On a gripper's finger drive, this piece sits on a motor shaft and winds the wire rope that turns a drum of 39 mm radius. The shaft is 3 mm across, has a flat 1.2 mm from its axis, and ends 15 mm from the motor's face. It stands 45 mm from the drum's axis, and the drum's rim lies 6 to 12 mm from that face. The rope is 0.45 mm stainless, drawn up to 30 N in each leg, and must not slip at the motor's peak of 127 mN m. A ratio of 7.5 to 8 is wanted. The drum turns through 124 degrees between its stops. The motor is changed with this piece still on its shaft, through a hole of 11 mm. Four are needed a year.

The ratio and the 11 mm hole settle the diameter. A 10 mm barrel passes the hole, leaves 1 mm to the drum, and gives 39.225 / 5.075 = 7.7, measured at the rope's centre.

Grip comes from four turns of rope. At a friction of 0.1 they hold a pull ratio of 12 to 1. The peak torque makes a difference of 127 / 5.075 = 25 N between the legs, or 42.5 against 17.5 N, which needs only 2.4 to 1.

A round-bottomed helical groove of 0.6 mm lead seats the rope and keeps its turns apart. Four turns take 2.4 mm, and they walk 1.6 mm along as the drum swings, so 5.6 mm of grooved barrel is enough. A 1 mm relief ends the groove before the hub, where an M2 set screw bears on the shaft's flat. Brass turns cleanly and is kinder to the rope than steel.

The model, in build123d:

```python
"""Base capstan. Z runs out along the motor shaft from the capstan's inner end, which stands 5.5 mm from the motor's face."""

import math
from build123d import *

LEAD_IN = 0.3
SHAFT_D = 3
CAPSTAN_L, SET_SCREW_Z = 10.5, 8.5
GROOVE_LEAD, GROOVE_DEPTH, GROOVE_R = 0.6, 0.15, 0.24  # round-bottomed helix that seats the rope
RELIEF_W, RELIEF_DEPTH = 1, 0.35
BASE_MOTOR = dict(d=30, length=64, pilot=11, pcd=18, shaft=15, screws=(90, 210, 330), encoder=41, sleeve=15, capstan=10, start=5.5, barrel=6.6, wraps=4)
UP = (Align.CENTER, Align.CENTER, Align.MIN)
DOWN = (Align.CENTER, Align.CENTER, Align.MAX)
ALONG_X = Rot(0, 90, 0)
OVER = Rot(180, 0, 0)


def bore(d, depth):
    """A flat-bottomed hole, down from each location."""
    Cylinder(d / 2, depth, align=DOWN, mode=Mode.SUBTRACT)


def seat(d, depth):
    """A reamed hole down from each location, with a lead-in at its mouth."""
    CounterSinkHole(d / 2, d / 2 + LEAD_IN, depth, 90)


def groove_turn(r):
    """One right-handed turn of the rope's groove."""
    with BuildSketch(Plane.XZ) as section:
        with Locations((r - GROOVE_DEPTH + GROOVE_R, 0)):
            Circle(GROOVE_R)
    with BuildPart() as turn:
        sweep(section.sketch, Helix(GROOVE_LEAD, GROOVE_LEAD, r, mode=Mode.PRIVATE), is_frenet=True)
    return turn.part


motor = BASE_MOTOR
hub_d = BASE_MOTOR["capstan"]

r, barrel = motor["capstan"] / 2, motor["barrel"]
turn = groove_turn(r)
with BuildPart() as part:
    Cylinder(r, barrel - RELIEF_W, align=UP)
    Cylinder(r - RELIEF_DEPTH, barrel, align=UP)
    with Locations((0, 0, barrel)):
        Cylinder(hub_d / 2, CAPSTAN_L - barrel, align=UP)
    chamfer([part.edges().sort_by(Axis.Z)[k] for k in (0, -1)], LEAD_IN)
    for k in range(-1, math.ceil((barrel - RELIEF_W + GROOVE_R) / GROOVE_LEAD)):
        add(Pos(0, 0, k * GROOVE_LEAD) * turn, mode=Mode.SUBTRACT)
    with Locations(OVER):
        seat(SHAFT_D, CAPSTAN_L)
    with Locations(Pos(hub_d / 2, 0, SET_SCREW_Z) * ALONG_X):
        bore(2, hub_d / 2)

result = part.part
```
